One arm root of the drone carries a satellite antenna on a mast above and a rod antenna below. You have the lower half of the clamp that holds both; the upper half, with the mast, exists.

Datum: the arm root's axis at the clamp's middle, looking outward. The root is round and plastic, radius 33.3 here, shrinking 0.06 mm per mm outward. The upper half ends 0.5 mm above the axis, and its two M3 screws come down 41.5 mm either side, to 6 mm below the axis.

The rod antenna, 180 mm long and 14 g, screws to a bulkhead jack 32 mm to the right. The jack's body, 13 mm along the arm and 11 × 11 across, sits with its underside 42 mm below the axis. Its 6.35 mm thread points down, 11 mm long. Wind, vibration and salt spray; 300 a year.

The loads are small, but the clamp must grip a taper without slipping and hold threads that are done up more than once. I mill it from 6061-T6.

The half ring is 14 mm wide and about 3 mm thick, and its bore has the root's taper, so it bears over its whole width. It stops 0.5 mm below the axis, which leaves 1 mm between the halves for the screws to close. The ears are 5.5 mm thick and tapped M3 right through, so no nuts are needed.

A block under the ring carries a 3 mm shelf out to the right for the jack. The jack can't be dropped in from above: lifted by its 11 mm of thread, its body would hit the ring. So the 6.5 mm hole is open at the shelf's end, and the jack slides in sideways before its nut goes on.

The part in FreeCAD (millimetres):

```python
"""Clamp bottom right."""

import FreeCAD as App
import Part
from FreeCAD import Vector
from math import hypot

STUB_START = 170
STUB_END = 354
STUB_ROOT_R = 38
STUB_END_R = 27
CLAMP_AT, CLAMP_W, CLAMP_R, CLAMP_EAR, CLAMP_EAR_H, CLAMP_SCREW, CLAMP_GAP = 249, 14, 36.5, 46, 6, 41.5, 0.5
SHELF_Z, SHELF, SHELF_HOLE = -42, 3, 32
JACK_HOLE = 6.5  # SMA bulkhead, 1/4-36


def stub_radius(x):
    return STUB_ROOT_R + (STUB_END_R - STUB_ROOT_R) * (x - STUB_START) / (STUB_END - STUB_START)


def clamp_blank(side):
    """The lower half of a clamp, with a shelf on that side."""
    z0 = -CLAMP_W / 2
    ring = Part.makeCylinder(CLAMP_R, CLAMP_W, Vector(0, 0, z0))
    ears = Part.makeBox(2 * CLAMP_EAR, 2 * CLAMP_EAR_H, CLAMP_W, Vector(-CLAMP_EAR, -CLAMP_EAR_H, z0))
    foot = [(-4, -30), (-4, SHELF_Z - SHELF), (SHELF_HOLE + 7, SHELF_Z - SHELF), (SHELF_HOLE + 7, SHELF_Z), (16, SHELF_Z), (16, -30)]
    outline = Part.makePolygon([Vector(side * x, y, z0) for x, y in foot + foot[:1]])
    shelf = Part.Face(outline).extrude(Vector(0, 0, CLAMP_W))
    s = ring.multiFuse([ears, shelf]).removeSplitter()

    # edges along Z have their middle at z = 0
    corners = []
    for e in s.Edges:
        c = e.CenterOfMass
        if abs(c.z) > 0.01:
            continue
        on_ring = abs(hypot(c.x, c.y) - CLAMP_R) < 0.01 and c.y < -1
        on_shelf = hypot(c.x - side * 16, c.y - SHELF_Z) < 0.01
        if on_ring or on_shelf:
            corners.append(e)
    s = s.makeFillet(3.3, corners)
    return s.common(Part.makeBox(100, 100, 100, Vector(-50, -CLAMP_GAP - 100, -50)))


def clamp_half(side):
    """Z runs out along the stub, whose taper the bore has."""
    p = clamp_blank(side)
    p = p.cut(Part.makeCone(stub_radius(CLAMP_AT - CLAMP_W / 2), stub_radius(CLAMP_AT + CLAMP_W / 2), CLAMP_W, Vector(0, 0, -CLAMP_W / 2)))
    for x in (-CLAMP_SCREW, CLAMP_SCREW):
        p = p.cut(Part.makeCylinder(1.5, 2 * CLAMP_EAR_H + 1, Vector(x, CLAMP_EAR_H + 0.5, 0), Vector(0, -1, 0)))
    p = p.cut(Part.makeCylinder(JACK_HOLE / 2, SHELF, Vector(side * SHELF_HOLE, SHELF_Z, 0), Vector(0, -1, 0)))
    p = p.cut(Part.makeBox(10, SHELF, JACK_HOLE, Vector(side * (SHELF_HOLE + 5) - 5, SHELF_Z - SHELF, -JACK_HOLE / 2)))
    return p.removeSplitter()


result = clamp_half(-1)
Part.show(result)
```
